We need a spring that presses a pushed-in wire up against a copper bar. Each timer relay has two, in its terminals' middle poles: 400,000 a year.

Measure forward from the front of the bar's upright leg, and down from the underside of its top. The leg is 0.8 mm thick. Its hole is 0.9 mm wide, from 5.73 to 6.53 mm down.

Wires arrive through a 2 mm throat, 6.3 mm forward and centred 1.05 mm down. A 2 x 0.4 mm release blade comes straight in, 6.75 mm down, with up to 50 N.

The chamber is at least 2.34 mm wide, with its floor 17.37 mm down. Its front wall is 10.43 mm forward at 14.7 mm down, sloping to 6.3 mm at 3.2 mm.

Hold 10 N on 0.2 mm² wire and 40 N on 1.5 mm², after tool-free entry. Expect 85 °C inside.

The same leaf must yield to a wire going in and bite when it is pulled. Its 15.3 mm clamping leg therefore leans 20° away from the entry: an incoming wire swings it back, while a pull stands it up and wedges the wire against the bar. The sheared end does the gripping. Pull-out depends on that bite and must be tested.

Stainless 301 strip gives high elastic strain without plating, and 400,000 a year suits stamping and forming. At 2.2 mm wide, the strip has at least 0.07 mm each side in the chamber. It is 0.45 mm thick, with bends of 1.8 mm inner radius, four thicknesses, so that hard strip can be formed. The loop rests on the chamber floor.

When the tip is 1.9 mm below the bar, the leg meets the spring's own knee, behind the blade. Further push runs through the foot into the bar. Beside the 0.9 mm hole the foot's shoulders bear on 2 x 0.65 x 0.45 = 0.59 mm², so 50 N gives 85 MPa. A 0.8 mm wide tongue passes through the bar's hole.

CAD program (build123d, mm):

```python
"""Centre clamp spring. Forward is -Y and up is +Z.
The front of the bar's upright leg lies at y = -7.4, the underside of its top at z = 8.65."""

from build123d import *

BAR_T = 0.8
LEG_Y = -6.6
LEAF_T = 0.45
LEAF_W = 2.2
LEAF_R = 1.8
LEAF_L = 15.3
LEAF_TIP = (-12.1, 8.6)
LEAN = 20
ANCHOR_L, ANCHOR_LEAN, TONGUE_W, TONGUE_L, CRANK, CRANK_AT = 7.9, 13, 0.8, 1.5, 0.8, (5.5, 7.5)
LEAVES = {-1: (-5.6, -3.3), 0: (0,), 1: (3.3, 5.6)}  # each pole's springs


def outline(*points, mode=Mode.ADD):
    """A polygon where it is drawn, anticlockwise."""
    return Polygon(*points, align=None, mode=mode)


def leaf_path():
    """The middle line of a clamp spring (y, z): clamping leg, loop, anchor leg, knee and foot."""
    radius = LEAF_R + LEAF_T / 2
    with BuildLine(mode=Mode.PRIVATE):
        leg = PolarLine(LEAF_TIP, LEAF_L, 270 - LEAN)
        loop = JernArc(leg @ 1, leg % 1, radius, 180 + LEAN - ANCHOR_LEAN)
        anchor = PolarLine(loop @ 1, ANCHOR_L, 90 - ANCHOR_LEAN)
        knee = JernArc(anchor @ 1, anchor % 1, radius, ANCHOR_LEAN - 90)
        foot = Line(knee @ 1, (LEG_Y - BAR_T, (knee @ 1).Y))
    return leg, loop, anchor, knee, foot


def leaf_leg(pole):
    """A clamping leg in the flat, from its tip; those of the outer poles are cranked toward their wire entries."""
    middle = [(0, pole * CRANK), (CRANK_AT[0], pole * CRANK), (CRANK_AT[1], 0), (LEAF_L, 0)]
    return [(u, v + way * LEAF_W / 2) for way in (-1, 1) for u, v in middle[::-way]]


def make_clamp_spring(pole):
    """The leg's sheared edge presses the wire up against the bar, and a pull on the wire wedges it tighter.
    Opened 1.9, the leg lies on the knee, which passes the screwdriver's push through the foot to the bar."""
    leg, *rest = leaf_path()
    foot = rest[-1] @ 1
    with BuildPart() as spring:
        with BuildSketch(Plane.YZ):
            trace(rest, LEAF_T)
        extrude(amount=LEAF_W / 2, both=True)
        with BuildSketch(Plane((0, *LEAF_TIP), x_dir=(0, 0, -1), z_dir=(0, -1, 0)).rotated((-LEAN, 0, 0))):
            outline(*leaf_leg(pole))
        extrude(amount=LEAF_T / 2, both=True)
        with Locations((0, foot.X + TONGUE_L / 2, foot.Y)):
            Box(TONGUE_W, TONGUE_L, LEAF_T)
    return spring.part


left, centre, right = (make_clamp_spring(pole) for pole in LEAVES)

result = centre
```
